Three of these slide in a gripper's front and carry its fingers. Depths count from the finger face, radii from the gripper's centre, jaw closed.

- Guide: a radial slot in hard-anodised aluminium, 20.96 wide to depth 10.02, then 29.96 wide to 23.98, out to radius 70. Total play 0.03 to 0.05.
- Drive: a 51 mm round wedge moving 17 forward pushes the jaw 13 out. Its slot slants 37.5° to the centre line, 4.06 thick and 19 wide, outer neck 9.2. The slot's floor passes radius 11 at depth 19.
- Clear the neighbours at 120°, and a chip cover of radius 26.7 reaching depth 1.6.
- Fingers: M6 screws and centring sleeves in 10 H7 seats, at radii 35.25 and 59.25.
- A switch cam sits in the rear of two of the three, 12.4 wide, 6.8 high and 4.5 long, with a 5.2 wide heel on one side that makes it 11 long there. It is adjustable by 13, its outer face between radii 51.5 and 64.5. An M2.5 x 18 screw draws it inward, at depth 20.4 and 2.5 off the jaw's middle, away from the heel. An M3 set screw through the heel bears on the jaw and pushes the cam outward.
- Loads: 1.9 kN wedge thrust, 2,240 N axial, 115 N m tilt, 95 N m roll.
- 1,800 a year.

The wedge thrust puts 1.9 / sin 37.5° = 3.1 kN square on a small hook, so the jaw is 16MnCr5, milled from bar, case hardened and ground. Phosphating holds grease.

The flange is 29.91 wide before phosphating, which leaves 0.04 play in the slot. The 20 mm neck stays 0.5 clear each side, so only the flange guides. The hook is 16 wide and 4 thick on a 7 mm web, with 1 mm radii in the corners that carry the closing pull.

Inside radius 28 the face drops to a shelf at depth 2. It passes under the chip cover and keeps the slot closed when the jaw is out. The tip is a 120° point, so three closed jaws meet with 0.6 between them.

Finger threads run from the 3.5 deep sleeve seats to depth 12.5. At the rear, a 12.5 wide pocket open to the outer end takes the cam. One side runs further in for its heel, and the end wall holds the M2.5 thread.

The model, in CadQuery:

```python
"""Jaw."""

import math
import cadquery as cq

JAW_ANGLES = (90, 210, 330)
JAW_PROUD = 1
EDGE = 0.4
LEAD_IN = 0.3
COAT = 0.02  # what hard anodising adds to each face of the guide slot
PHOSPHATE = 0.005  # what phosphating adds to each face of a jaw
WEDGE_ANGLE = 37.5  # from the centre line
SLOPE = math.tan(math.radians(WEDGE_ANGLE))
HEAD_D = 140
LIP_H = 9
GUIDE_W, GUIDE_FLOOR = 30, 23
CHAMBER_FLOOR = 28.5
WEDGE_T = 10
WEDGE_Z = JAW_PROUD + CHAMBER_FLOOR - 0.5 - WEDGE_T
HOOK_R = 11  # where the hook's inner face meets the wedge's front face
HOOK_W, HOOK_T, WEB_W = 16, 4, 7
HOOK_ROOT = 1
LIP_GROOVE_W = 7.2
JAW_W, JAW_INNER, JAW_OUTER = 20, 28, 66.5
GUIDE_PLAY = 0.02 + COAT + PHOSPHATE  # on each face; each jaw is ground to its own coated slot, for 0.03 to 0.05 in all
FLANGE_W = GUIDE_W - 2 * GUIDE_PLAY
FLANGE_Z = JAW_PROUD + LIP_H + GUIDE_PLAY
JAW_H = JAW_PROUD + GUIDE_FLOOR - GUIDE_PLAY
JAW_TIP, TIP_GAP, SHELF_Z = 1.5, 0.6, 2  # the pointed tips of the closed jaws stay TIP_GAP apart
ROOT = 0.5  # radius in the other inside corners
FINGER_PITCH = 24
FINGER_XS = tuple((JAW_INNER + JAW_OUTER + side * FINGER_PITCH) / 2 for side in (-1, 1))
SLEEVE_D, SLEEVE_DEPTH, SLEEVE_LEAD = 10, 3.5, 0.5  # 10 H7 for centring sleeves
FINGER_THREAD = 6  # M6
FINGER_THREAD_DEPTH, FINGER_DRILL_DEPTH = 12.5, 15
POCKET_W, POCKET_Z = 12.5, 17
POCKET_END, POCKET_CORNER = 46.5, 1.8
HEEL_POCKET_END, HEEL_POCKET_Y = 39, 0.5  # on one side the pocket runs on, for the cam's heel
TRENCH_END, TRENCH_W, THREAD_WALL = 30, 3, 3  # takes the cam screw's tip behind the wall with its thread
CAM_H = 6.8
CAM_SCREW_Z = CAM_H / 2
PULL_Y = -2.5
CAM_SCREW = 2.5
TRENCH_Z = POCKET_Z + CAM_SCREW_Z - TRENCH_W / 2
CORE = {2.5: 2.05, 3: 2.5, 5: 4.2, 6: 5, 8: 6.8, 10: 8.5}
DRILL_ANGLE = 140


def polar(r, angle):
    return r * math.cos(math.radians(angle)), r * math.sin(math.radians(angle))


def point_h(d):
    return d / 2 / math.tan(math.radians(DRILL_ANGLE / 2))


def spun(outline):
    """A body of revolution about z from its (r, z) outline."""
    return cq.Workplane("XZ").polyline(outline).close().revolve(360, (0, 0, 0), (0, 1, 0))


def hole(*steps, mouth):
    """The room of a hole that runs down from z = 0 through steps of (diameter, depth), with a chamfered mouth and a drill's point."""
    r = steps[0][0] / 2
    outline, top = [(0, 0), (r + mouth, 0)], mouth
    for d, depth in steps:
        outline += [(d / 2, -top), (d / 2, -depth)]
        top = depth
    outline.append((0, -top - point_h(steps[-1][0])))
    return spun(list(dict.fromkeys(outline)))


def hook_x(z, out=0):
    """The radius at height z of a slanted face that lies so far outside the hook's inner face."""
    return HOOK_R + (z - WEDGE_Z) * SLOPE + out / math.cos(math.radians(WEDGE_ANGLE))


def across_hook(z):
    """Square to a hook, where its inner face reaches z: x runs out of the wedge's slot, z up the slope."""
    return cq.Plane(origin=(HOOK_R, 0, z), xDir=(1, 0, -SLOPE), normal=(SLOPE, 0, 1))


def tip_outline(inside):
    """A V that lies so far inside a jaw's third of the circle."""
    half_share = 180 / len(JAW_ANGLES)
    apex = inside / math.sin(math.radians(half_share))
    x, y = polar(GUIDE_W, half_share)
    return [(apex + x, -y), (apex, 0), (apex + x, y)]


def jaw_half_section():
    """(y, z) from the finger face round to the rear."""
    neck, flange = JAW_W / 2, FLANGE_W / 2
    return [(neck - EDGE, 0), (neck, EDGE), (neck, FLANGE_Z), (flange - EDGE, FLANGE_Z), (flange, FLANGE_Z + EDGE), (flange, JAW_H - EDGE), (flange - EDGE, JAW_H)]


def hook_end():
    """In the hook's outer face, at its rear edge: x runs up the slope, z into the hook."""
    return cq.Plane(origin=(hook_x(JAW_H, HOOK_T), 0, JAW_H), xDir=(SLOPE, 0, 1), normal=(-1, 0, SLOPE))


half, wall = jaw_half_section(), POCKET_W / 2
jaw = (
    cq.Workplane("YZ")
    .workplane(offset=JAW_TIP)
    .polyline(half + [(-y, z) for y, z in half[::-1]])
    .close()
    .extrude(JAW_OUTER - JAW_TIP)
    .edges("|X")
    .filter(lambda e: abs(abs(e.Center().y) - JAW_W / 2) < 1e-4 and e.Center().z > LIP_H)
    .fillet(ROOT)
)

# Shelf that passes under the chip cover, and the broken edge of the finger face above it
shelf = (
    cq.Workplane("XZ")
    .polyline([(0, 0), (JAW_INNER + EDGE, 0), (JAW_INNER, EDGE), (JAW_INNER, SHELF_Z), (0, SHELF_Z)])
    .close()
    .extrude(JAW_W, both=True)
)
jaw = jaw.cut(shelf)

# Pointed tip, which clears the other two jaws
tip = cq.Workplane("XY").polyline(tip_outline(TIP_GAP / 2) + [(-JAW_W, 0)]).close().extrude(JAW_H)
jaw = jaw.cut(tip)

# Slanted hook: its inner face, its flanks, and a groove each side for the wedge's lips
inner = (
    cq.Workplane(across_hook(WEDGE_Z))
    .center(-JAW_H / 2, 0)
    .rect(JAW_H, 2 * GUIDE_W)
    .extrude(JAW_OUTER, both=True)
)
flanks = (
    cq.Workplane(across_hook(WEDGE_Z))
    .pushPoints([((HOOK_T + LIP_GROOVE_W) / 2, side * (HOOK_W + GUIDE_W) / 2) for side in (-1, 1)])
    .rect(HOOK_T + LIP_GROOVE_W, GUIDE_W)
    .extrude(JAW_OUTER, both=True)
)
grooves = (
    cq.Workplane(across_hook(WEDGE_Z))
    .pushPoints([(HOOK_T + LIP_GROOVE_W / 2, side * (WEB_W + GUIDE_W) / 2) for side in (-1, 1)])
    .rect(LIP_GROOVE_W - 2 * HOOK_ROOT, GUIDE_W - 2 * HOOK_ROOT)
    .offset2D(HOOK_ROOT)
    .extrude(JAW_OUTER, both=True)
)
lead_ins = (
    cq.Workplane(hook_end())
    .pushPoints([(HOOK_T / 2 - LEAD_IN, side * (WEB_W + GUIDE_W) / 2) for side in (-1, 1)])
    .rect(HOOK_T - 2 * HOOK_ROOT, GUIDE_W - 2 * HOOK_ROOT)
    .offset2D(HOOK_ROOT)
    .extrude(HOOK_T / 2, both=True)
)
jaw = jaw.cut(inner).cut(flanks).cut(grooves).cut(lead_ins)

# Finger threads with their sleeve seats
finger_hole = hole(
    (SLEEVE_D, SLEEVE_DEPTH),
    (FINGER_THREAD, FINGER_THREAD_DEPTH),
    (CORE[FINGER_THREAD], FINGER_DRILL_DEPTH),
    mouth=SLEEVE_LEAD,
).rotate((0, 0, 0), (1, 0, 0), 180)
for x in FINGER_XS:
    jaw = jaw.cut(finger_hole.translate((x, 0, 0)))
jaw = (
    jaw.edges("%CIRCLE")
    .filter(lambda e: abs(e.Center().z - SLEEVE_DEPTH) < 1e-4 and abs(e.radius() - SLEEVE_D / 2) < 1e-4)
    .fillet(ROOT)
)

# Cam pocket; the cam screw runs through its end wall into a trench
pocket = (
    cq.Workplane("XY", origin=(0, 0, POCKET_Z))
    .polyline([
        (HEAD_D, wall), (HEEL_POCKET_END, wall), (HEEL_POCKET_END, HEEL_POCKET_Y), (POCKET_END, HEEL_POCKET_Y),
        (POCKET_END, -wall), (HEAD_D, -wall),
    ])
    .close()
    .extrude(JAW_H)
    .edges("|Z")
    .filter(lambda e: e.Center().x < JAW_OUTER)
    .fillet(POCKET_CORNER)
)
jaw = (
    jaw.cut(pocket)
    .faces("|Z")
    .filter(lambda f: abs(f.Center().z - POCKET_Z) < 1e-4)
    .edges("not >X")
    .fillet(ROOT)
)
trench_l = POCKET_END - THREAD_WALL - TRENCH_END
trench = (
    cq.Workplane("XY", origin=(TRENCH_END + trench_l / 2, PULL_Y, TRENCH_Z))
    .slot2D(trench_l, TRENCH_W)
    .extrude(JAW_H)
)
jaw = (
    jaw.cut(trench)
    .faces("|Z")
    .filter(lambda f: abs(f.Center().z - TRENCH_Z) < 1e-4)
    .edges()
    .fillet(ROOT)
)
cam_screw_hole = (
    hole((CAM_SCREW, THREAD_WALL + TRENCH_W), mouth=0)
    .rotate((0, 0, 0), (0, 1, 0), 90)
    .translate((POCKET_END, PULL_Y, POCKET_Z + CAM_SCREW_Z))
)
jaw = jaw.cut(cam_screw_hole).faces(">X").edges().chamfer(EDGE)

result = jaw
```
